At the north end of a sundial's hinge, one small piece must both carry the blade's journal and stop the blade upright. Heights are from the top of the brass plate it stands on, which is 1.5 mm thick with a slot 1.65 mm along the axis and 1.95 mm across. The journal is 1.1 mm thick, 2 mm up. The blade is 1.2 mm thick and folds to the east; its overhanging spur begins 4.3 mm up and sweeps round the axis. A spring strip 4 mm wide lies on the plate, up to 0.82 mm high here, with an opening 2.0 mm along the axis and 2.6 mm across for this piece. A careless finger puts 44 N westward on the stop, about 5.2 mm up, with 35 N eastward at the journal, or else lifts the piece with 47 N. It is fixed with the blade already in place, near a compass. 300 a year.

The sideways push governs. About the plate's surface it leaves 44 × 5.2 − 35 × 2, or 159 N mm, on the tenon. At 1.8 mm wide and 1.5 mm thick the tenon sees about 200 MPa, which half-hard C260 brass carries. The piece is cut from 1.5 mm sheet, drilled 1.2 mm for the journal and polished.

The eye has a 2 mm radius, so the spur sweeps past with 0.3 mm to spare. West of the blade a horn rises to 5.5 mm, its face 0.6 mm from the axis, where the upright blade's side lies.

A neck 2.4 mm wide and 1 mm high passes through the spring's opening. Above it the body widens to 4 mm and clears the strip by 0.18 mm.

The tenon's tail stands 0.6 mm below the plate. Only its two corners are staked, one at a time, which keeps the force on eye and neck low. The lips, 0.3 mm high, shear at about 200 N.

CAD program (OpenSCAD, mm):

```openscad
// Stop lug, drawn as staked; it is cut with the tenon straight, 1.8 mm wide down to its end.

$fn = 96;

PLATE_T = 1.5;
BRIDGE_W = 4;  // the plate's arm under the hinge (the bridge); the spring strip (the leaf) and this piece are as wide
AXIS_H = 2;
LUG_T = 1.5;
LUG_HOLE_D = 1.2;
STOP_H = 5.5;  // a horn on the north lug, west of the blade, meets the upright gnomon's spur
NECK_W = 2.4;  // the neck stands on the bridge and passes loosely through the leaf
NECK_H = 1;
TENON_W = 1.8;
TAIL = 0.6;  // only the tail's two corners are staked, one at a time, which spares the eye and the neck
LIP = 0.3;
BLADE_T = 1.2;

// x across the bridge toward the west, y above the plate
r = BRIDGE_W / 2;
tenon = TENON_W / 2;
face = BLADE_T / 2;
end = -PLATE_T - TAIL;
lip = [
    [tenon - LIP, end],
    [tenon - LIP, end + TAIL / 2],
    [tenon + LIP, end + TAIL / 2],
    [tenon + LIP, -PLATE_T],
    [tenon, -PLATE_T],
];
side = concat(lip, [[tenon, 0], [NECK_W / 2, 0], [NECK_W / 2, NECK_H], [r, NECK_H]]);

// points of an arc from angle a0 to angle a1
function arc(centre, radius, a0, a1) =
    let (n = ceil($fn * abs(a1 - a0) / 360))
    [for (i = [0:n])
        let (a = a0 + (a1 - a0) * i / n)
        centre + radius * [cos(a), sin(a)]];

module lug() {
    linear_extrude(LUG_T, center = true)
        difference() {
            polygon(concat(
                side,
                // horn
                arc([face, STOP_H - r + face], r - face, 0, 90),
                // round head about the axis
                arc([0, AXIS_H], r, acos(face / r), 180),
                [for (i = [len(side) - 1:-1:0]) [-side[i][0], side[i][1]]]
            ));
            translate([0, AXIS_H])
                circle(d = LUG_HOLE_D);
        }
}

lug();
```
